- Spur gear that couples two gripper fingers. It serves as a driven gear on a finger link and as a plain idler, on the left and on the right.
- Teeth: module 1, 20°, 32 teeth. It meshes with its twin at 32 mm centres and with 18-tooth gears at 25 mm.
- Shaft: 6 mm m6, pressed in.
- Along the shaft: the link's face is at 10 mm, a bearing bush's face at 18.7 mm. The mating teeth lie from 11 to 18.5 mm.
- A 2 mm pin at radius 9 mm drives the link. Its angle to the teeth must suit both hands with one part.
- Peak: 3.5 N m at the 18-tooth pinion, in both directions; half passes on to the twin.
- Little grease, some dust.
- 160 a year.

The tooth load is 3.5 N m / 9 mm = 389 N. On a 7.5 mm face this gives about 389 / (7.5 × 1 × 0.36) = 144 MPa at the root. Case-hardened 16MnCr5 bears that easily and resists wear with little grease. The blank is turned and drilled, the teeth are hobbed, and the bore is ground after hardening.

The bore is 5.99 mm, a light press on the m6 shaft. An 11 mm hub, 1 mm high, rests on the link and keeps the teeth clear of it. The other face leaves 0.2 mm to the bush. Each tooth is 0.1 mm thinner than half a pitch, so small errors in centre distance don't jam the train.

The 2.03 mm pin hole lies a quarter of a pitch beside a tooth. The two mirrored links then bring a tooth on one gear opposite a gap on the other, so one part serves both hands.

CAD program (FreeCAD, mm):

```python
"""Knuckle gear. Its teeth start at z = 0, which lies at 11 mm along the shaft; the hub points to -z, toward the link."""

import math
import FreeCAD as App
import Part
from FreeCAD import Vector

KNUCKLE_HALF = 10
GEAR_TEETH = 32
GEAR_FROM = 11
GEAR_WIDTH = 7.5
BACKLASH = 0.1
GEAR_HUB_D = 11
GEAR_HUB = GEAR_FROM - KNUCKLE_HALF
GEAR_PIN = 9
KNUCKLE_GEAR_BORE = 5.99
GEAR_PIN_BORE = 2.03
BORE_CHAMFER = 0.3


def at(r, a, z=0.0):
    return Vector(r * math.cos(a), r * math.sin(a), z)


def make_gear(teeth, bore, hub_d, hub):
    """Involute spur gear, module 1, 20 degrees, with a tooth on +x."""
    base, root, tip = teeth / 2 * math.cos(math.radians(20)), teeth / 2 - 1.25, teeth / 2 + 1
    roll = lambda r: math.sqrt(max(r / base, 1) ** 2 - 1) - math.acos(min(base / r, 1))
    half = lambda r: (math.pi / 2 - BACKLASH) / teeth + roll(teeth / 2) - roll(r)
    radii = [max(base, root) + (tip - max(base, root)) * f for f in (0, 0.4, 1)]
    edges = []
    for middle in (2 * math.pi * k / teeth for k in range(teeth)):
        rising = [at(r, middle - half(r)) for r in radii]
        falling = [at(r, middle + half(r)) for r in reversed(radii)]
        if base > root:
            edges.append(Part.LineSegment(at(root, middle - half(root)), rising[0]).toShape())
        edges.append(Part.Arc(*rising).toShape())
        edges.append(Part.Arc(rising[-1], at(tip, middle), falling[0]).toShape())
        edges.append(Part.Arc(*falling).toShape())
        if base > root:
            edges.append(Part.LineSegment(falling[-1], at(root, middle + half(root))).toShape())
        edges.append(Part.Arc(
            at(root, middle + half(root)),
            at(root, middle + math.pi / teeth),
            at(root, middle + 2 * math.pi / teeth - half(root)),
        ).toShape())
    gear = Part.Face(Part.Wire(edges)).extrude(Vector(0, 0, GEAR_WIDTH))
    gear = gear.fuse(Part.makeCylinder(hub_d / 2, hub, Vector(0, 0, -hub))).removeSplitter()
    gear = gear.cut(Part.makeCylinder(bore / 2, hub + GEAR_WIDTH + 2, Vector(0, 0, -hub - 1)))
    rims = [e for e in gear.Edges if isinstance(e.Curve, Part.Circle) and abs(e.Curve.Radius - bore / 2) < 1e-6]
    return gear.makeChamfer(BORE_CHAMFER, rims)


def gear_pin_hole(teeth, pin, hub):
    """A quarter of a pitch off a tooth, so that the same gear meshes on the left and on the right."""
    return Part.makeCylinder(GEAR_PIN_BORE / 2, hub + GEAR_WIDTH + 2, at(pin, math.radians(-90 / teeth), -hub - 1))


wheel = make_gear(GEAR_TEETH, KNUCKLE_GEAR_BORE, GEAR_HUB_D, GEAR_HUB)
wheel = wheel.cut(gear_pin_hole(GEAR_TEETH, GEAR_PIN, GEAR_HUB))

result = wheel
Part.show(result)
```
